The upper end of a vertical ball screw needs a housing that takes all its thrust, 8.1 kN at peak, up or down. Forty a year.

Datum: the screw's axis, with z = 0 at the housing's underside, where a 40 mm bumper ring is glued. The mounting plate's face is 34 behind the axis. It has M6 threads at x = ±35, z = 8.5 and 26.5, and 10 mm dowels at x = ±21, z = 10 that stand 10 proud. Screws must go in from the front.

Two sealed angular contact bearings, 17 x 40 x 12 each and ground for pairing, stand on each other from z = 11 to 35. A flat cap above must clamp their outer rings; its M5 screws are at x = ±21 and 18 before and behind the axis. The screw's 25 mm thread ends at z = 11. A slide passes 32 in front of the axis, so stop at 30. Coolant mist is about.

Thrust goes into the dowels. Two 10 mm dowels shear at 8,100 / (2 x 78.5) = 52 MPa and press on the aluminium with 41 MPa. The thrust acts 34 from the plate and tries to tip the block, which pulls each of the two M6 screws on the opening side with up to 4.9 kN. Those screws are worked hardest.

The block is 6061, 88 wide, 60 deep and 34.3 high. The bearing seat is 40 H7 and 23.3 ± 0.1 deep. At full width the 24 mm stack therefore stands 0.7 proud and the cap clamps the rings, not the housing. Bearings ground for pairing may each be 0.25 narrow: the stack is then 23.5 and still stands 0.2 proud, or 0.1 in the deepest seat. A seat 23.8 deep would leave it 0.3 below the top and loose under the cap. The M5 holes are 15.5 deep. Below, an 11 mm floor with a 33 mm hole carries downward thrust and clears the screw.

It is milled, bored and cross-drilled in three set-ups. Upward thrust pulls each of the cap's four M5 screws with 2 kN; their threads end 3.8 above the dowel holes. Those are reamed in a jig, to 0.02 in position, because they align the screw.

The part in CadQuery (millimetres):

```python
"""Fixed bearing housing."""

import cadquery as cq

SCREW_H = 34
HOUSING = (88, 60)
HOUSING_HOLE = 35
HOUSING_BORE = 40
FIXED_Z = 445
FIXED_H = 35
FLOAT_Z = -15
CAP_HOLES = (21, 18)
PIN_HOLE = 15
HOUSING_PINS = (21, 10)
CLEAR = {3: 3.4, 4: 4.5, 5: 5.5, 6: 6.6, 8: 9, 10: 11, 12: 13.5}
DOWEL_D = 10


def housing_blank(height, screw_middle, screw_spacing):
    front = SCREW_H - HOUSING[1]
    blank = (
        cq.Workplane("XY", origin=(0, (front + SCREW_H) / 2, 0))
        .box(HOUSING[0], HOUSING[1], height, centered=(True, True, False))
        .edges("|Z")
        .fillet(2)
        .copyWorkplane(cq.Workplane("XZ", origin=(0, front, screw_middle)))
        .rarray(2 * HOUSING_HOLE, screw_spacing, 2, 2)
        .cboreHole(CLEAR[6], 11, 12)
    )
    # the dowels take the peak thrust at 52 MPa
    dowels = (
        cq.Workplane("XZ", origin=(0, SCREW_H, HOUSING_PINS[1]))
        .pushPoints([(-HOUSING_PINS[0], 0), (HOUSING_PINS[0], 0)])
        .circle(DOWEL_D / 2)
        .extrude(PIN_HOLE)
    )
    return blank.cut(dowels)


SCREW_SHOULDERS = (FLOAT_Z + 14, FIXED_Z + FIXED_H - 24)

top = FIXED_H - 0.7  # the outer rings stand 0.2 to 0.7 proud, so that the cap clamps narrow ones too
top_plane = cq.Workplane("XY", origin=(0, 0, top))

result = (
    housing_blank(top, FIXED_H / 2, 2 * 9)
    # H7 seat of two 7203
    .copyWorkplane(top_plane)
    .pushPoints([(0, 0)])
    .cboreHole(33, HOUSING_BORE, top + FIXED_Z - SCREW_SHOULDERS[1])
    .faces(">Z")
    .edges(cq.selectors.RadiusNthSelector(-1))
    .chamfer(0.5)
    .copyWorkplane(top_plane)
    .rarray(2 * CAP_HOLES[0], 2 * CAP_HOLES[1], 2, 2)
    .hole(5, 15.5)
)
```
